The front end of a 60 mm stepper motor bolts to the customer's machine, carries the front bearing and centres the stator. Datum: shaft axis, z = 0 on the stator, z toward the machine.
- Machine: 60 mm square face, four M4 on a 50 mm square, pilot 36 h7, 1.5 high.
- Keys reach those screws along corner recesses 9.5 deep, root R4.5.
- Stator bore 36 H5; rotor ends 1.75 inside it, air gap 0.05.
- Coil ends: radius 19.7 to 25.6, z to 5.3.
- Bearing 26x8 from z 1, then 0.9 for shim and washer; shaft 10.
- Four M3 screws at (-17, -26) and quarter turns, one 3 mm pin at (17, -26), entering 5 mm.
- Stator pegs 1.5x0.2 at (12.5, -27.5) and quarter turns; O-ring 54x1.
- Bearing load 160 N; 20,000 a year.

The air gap of 0.05 mm rules this piece: the bearing must sit true to the stator's bore. At 20,000 a year I die-cast it in A380 and turn what locates. A 35.98 mm spigot enters the stator, and the 26 mm bearing seat is turned in the same chucking. The spigot is 1.05 mm high, which leaves 0.7 mm to the rotor.

The seat is 9.9 mm deep for bearing, shim and washer. With the mounting face at 10.5 mm and the pilot above it, 2.1 mm of metal remains behind the washer. A cored ring 7.5 mm deep clears the coil ends.

The flange is 7 mm thick and keeps its full square; behind it the body follows the corner recesses. The M3 threads are blind, so the mounting face stays whole. The O-ring groove is 0.75 mm deep for a 25% squeeze, and small conical spots clear the stator's pegs.

The part in build123d (millimetres):

```python
"""Front bracket."""

from math import cos, radians, sin, tan
from types import SimpleNamespace
from build123d import *

FRAME = 60
LOBE = 41  # width of a side between the corner recesses
LOBE_R, RECESS_R = 2, 4.5
LOBE_STEP, LOBE_STEP_L = 0.6, 7  # under the flange, the ends of each side fall back
FRONT_H = 10.5
FLANGE_T, FLANGE_R = 7, 4
MOUNT_SQUARE, MOUNT_HOLE = 50, 4.5  # 60 mm stepper flange, for M4
PILOT_D = 35.99
PILOT_H = 1.5
SCREW_ALONG, SCREW_OUT = 17, 26  # one screw in each lobe
DRAFT, CORE_DRAFT = 1, 2  # die castings, outside and inside
STOCK, SIDE_STOCK = 0.5, 0.3  # on the castings' machined faces and diameters
CAST_R = 0.8  # in cored corners
LEAD_IN = 0.3
FIT = 0.02  # comes off a spigot
PITCH = {2: 0.4, 2.5: 0.45, 3: 0.5, 4: 0.7}
SHEET = 0.35
MOTOR = SimpleNamespace(sheets=80, bore=36, gap=0.05, teeth=6, tooth_h=0.7, rotor_tooth_h=1.1, pole=7, shoe=19.5, back=25.5,
                        guard=19.7, film=0.1, apart=0.6, coil_in=20.55, coil_out=23.45, build=3.4, collar=5.3, board_t=1, board_in=19.5, board_out=25.3,
                        pad_r=22, pad_side=6.3, rotor_bore=12.5, press=0.02, align_circle=24, align_hole=3)
INTERLOCK_ALONG, INTERLOCK_OUT, PEG_ROOM = 12.5, 27.5, 1.2  # in the stator's lobes; the front bracket is spotted for the last sheet's pegs
DOWEL_D = 3
DOWEL_DEPTH = 5
SPIGOT_H = 3 * SHEET  # both brackets centre in the stator's bore
WINDING_ROOM_R = 26
FRONT_ROOM_H = 7.5
BEARING_D = 26
BEARING_W = 8
BEARING_SEAT_D, BEARING_SINK = 26.01, 1  # 26 H6; a bearing lies so far behind the stack's end
SHAFT_HOLE_D = 11
SHIM_T = 0.3  # picked in tenths from 0.1 to 1 to suit the stack and both bearings, so that the wave washer has its room
WAVE_ROOM = 0.6
CORD, GROOVE_W, GROOVE_H = 1, 1.5, 0.75  # O-rings, squeezed by a quarter
BODY_RING = 54
FRONT_SEAT_H = BEARING_SINK + BEARING_W + SHIM_T + WAVE_ROOM
ON_FLOOR = (Align.CENTER, Align.CENTER, Align.MIN)


def turn(x, y, angle):
    a = radians(angle)
    return x * cos(a) - y * sin(a), x * sin(a) + y * cos(a)


def lean(height, angle):
    return height * tan(radians(angle))


QUARTERS = (0, 90, 180, 270)
TIE_SCREWS = [turn(-SCREW_ALONG, -SCREW_OUT, a) for a in QUARTERS]
ADAPTER_SCREWS = [turn(SCREW_ALONG, -SCREW_OUT, a) for a in QUARTERS]
DOWEL_AT = ADAPTER_SCREWS[0]
STATOR_INTERLOCKS = [turn(INTERLOCK_ALONG, -INTERLOCK_OUT, a) for a in QUARTERS]
TIE_TAP = 6.2


def half_section(points):
    """A profile to revolve about z: corners (r, z), or (r, z, radius) where rounded."""
    with BuildSketch() as profile:
        Polygon(*[p[:2] for p in points], align=None)
        for r, z, radius in (p for p in points if len(p) == 3):
            fillet(profile.vertices().sort_by_distance((r, z, 0))[0], radius)
    return Plane.XZ * profile.sketch


def ring_section(inner_r, outer_r, z0, z1, edge=0):
    """The section of a ring, its four edges broken by edge."""
    if not edge:
        return half_section([(inner_r, z0), (outer_r, z0), (outer_r, z1), (inner_r, z1)])
    return half_section([(inner_r + edge, z0), (outer_r - edge, z0), (outer_r, z0 + edge), (outer_r, z1 - edge),
                         (outer_r - edge, z1), (inner_r + edge, z1), (inner_r, z1 - edge), (inner_r, z0 + edge)])


def groove_section(ring_bore, z0):
    middle = (ring_bore + CORD) / 2
    return ring_section(middle - GROOVE_W / 2, middle + GROOVE_W / 2, z0, z0 + GROOVE_H)


def blind_hole(d, depth, drill, beyond):
    """A tapped or reamed hole down from z = 0; its drill runs on beyond it and ends in a 118 degree point."""
    end = -depth - beyond
    with BuildPart() as hole:
        revolve(half_section([(0, 0), (d / 2, 0), (d / 2, -depth), (drill / 2, -depth), (drill / 2, end), (0, end - lean(drill / 2, 31))]), Axis.Z)
    return hole.part


def tapped_hole(d, depth):
    return blind_hole(d, depth, d - PITCH[d], 1.6 * PITCH[d])


def dowel_hole():
    with BuildPart() as hole:
        revolve(half_section([(0, 0), (DOWEL_D / 2, 0), (DOWEL_D / 2, -DOWEL_DEPTH), (0, -DOWEL_DEPTH - lean(DOWEL_D / 2, 31))]), Axis.Z)
    return hole.part


def body_outline(z=0, grow=0):
    """The square with its four corner recesses, which let a key reach the mounting screws."""
    with BuildSketch() as outline:
        Rectangle(FRAME + 2 * grow, LOBE + 2 * grow)
        Rectangle(LOBE + 2 * grow, FRAME + 2 * grow)
        fillet(outline.vertices().group_by(lambda v: round(abs(v.X) + abs(v.Y), 3))[0], RECESS_R - grow)
        fillet(outline.vertices().group_by(lambda v: round(abs(v.X) + abs(v.Y), 3))[-1], LOBE_R + grow)
    return Pos(0, 0, z) * outline.sketch


def neck_outline():
    """The body's outline just under the flange."""
    grow = -lean(FLANGE_T, DRAFT)
    out, straight, outline = FRAME / 2 + grow, LOBE / 2 - LOBE_STEP_L, body_outline(0, grow)
    side = [(-LOBE / 2, LOBE_STEP - out), (-straight, -out), (straight, -out), (LOBE / 2, LOBE_STEP - out)]
    with BuildSketch() as neck:
        Polygon(*[turn(x, y, a) for a in QUARTERS for x, y in side], align=None)
        add(outline, mode=Mode.INTERSECT)
    return Pos(0, 0, FRONT_H - FLANGE_T) * neck.sketch


def front_casting():
    top, boss_r, seat_r = FRONT_H + STOCK, MOTOR.bore / 2 + SIDE_STOCK, BEARING_D / 2 - SIDE_STOCK
    tip, pilot_top, seat_end = -SPIGOT_H - STOCK, top + PILOT_H, FRONT_SEAT_H - STOCK
    grow = lean(STOCK, DRAFT)
    with BuildPart() as casting:
        with BuildSketch(Plane.XY.offset(top)):
            RectangleRounded(FRAME + 2 * grow, FRAME + 2 * grow, FLANGE_R)
        extrude(amount=-FLANGE_T - STOCK, taper=DRAFT)
        extrude(neck_outline(), amount=FLANGE_T - FRONT_H - STOCK, taper=DRAFT)
        revolve(half_section([(0, tip), (boss_r, tip), (boss_r + lean(-STOCK - tip, CORE_DRAFT), -STOCK), (boss_r, top),
                              (PILOT_D / 2 + STOCK, top), (PILOT_D / 2 + SIDE_STOCK, pilot_top), (0, pilot_top)]), Axis.Z)
        # room for the coil ends
        revolve(half_section([(boss_r, tip), (WINDING_ROOM_R - lean(tip, CORE_DRAFT), tip),
                              (WINDING_ROOM_R - lean(FRONT_ROOM_H, CORE_DRAFT), FRONT_ROOM_H, 1.2),
                              (boss_r + lean(FRONT_ROOM_H - tip, CORE_DRAFT), FRONT_ROOM_H, 1.2)]), Axis.Z, mode=Mode.SUBTRACT)
        # cored bearing seat and shaft hole
        revolve(half_section([(0, tip), (seat_r, tip), (seat_r - lean(seat_end - tip, CORE_DRAFT), seat_end, CAST_R),
                              (SHAFT_HOLE_D / 2 - SIDE_STOCK, seat_end), (SHAFT_HOLE_D / 2 - 2 * SIDE_STOCK, pilot_top), (0, pilot_top)]), Axis.Z, mode=Mode.SUBTRACT)
    return casting.part


def bracket_face(way):
    """What the lathe takes off a bracket's stator side; way is 1 if the stator lies above."""
    spigot = (MOTOR.bore - FIT) / 2
    return half_section([(r, way * z) for r, z in [(0, SPIGOT_H), (spigot - LEAD_IN, SPIGOT_H), (spigot, SPIGOT_H - LEAD_IN),
                                                   (spigot, 0), (FRAME, 0), (FRAME, 3), (0, 3)]])


def bearing_seat(way, depth, hole_d):
    seat = BEARING_SEAT_D / 2
    return half_section([(r, way * z) for r, z in [(0, SPIGOT_H), (seat + LEAD_IN, SPIGOT_H), (seat, SPIGOT_H - LEAD_IN), (seat, -depth),
                                                   (hole_d / 2, -depth), (hole_d / 2, -depth - 5), (0, -depth - 5)]])


pilot, top = PILOT_D / 2, FRONT_H + PILOT_H
with BuildPart() as bracket:
    add(front_casting())
    revolve(bracket_face(-1), Axis.Z, mode=Mode.SUBTRACT)
    revolve(bearing_seat(-1, FRONT_SEAT_H, SHAFT_HOLE_D), Axis.Z, mode=Mode.SUBTRACT)
    revolve(half_section([(0, top), (pilot - LEAD_IN, top), (pilot, top - LEAD_IN), (pilot, FRONT_H), (FRAME, FRONT_H),
                          (FRAME, top + 2), (0, top + 2)]), Axis.Z, mode=Mode.SUBTRACT)
    revolve(groove_section(BODY_RING, 0), Axis.Z, mode=Mode.SUBTRACT)
    with Locations((0, 0, FRONT_H)), GridLocations(MOUNT_SQUARE, MOUNT_SQUARE, 2, 2):
        Hole(MOUNT_HOLE / 2)
    with Locations(*STATOR_INTERLOCKS):
        Cone(PEG_ROOM, 0, PEG_ROOM, align=ON_FLOOR, mode=Mode.SUBTRACT)
    tapped, drilled = tapped_hole(3, TIE_TAP), dowel_hole()
    with Locations(*TIE_SCREWS):
        add(tapped, rotation=(180, 0, 0), mode=Mode.SUBTRACT)
    with Locations(DOWEL_AT):
        add(drilled, rotation=(180, 0, 0), mode=Mode.SUBTRACT)

result = bracket.part
```
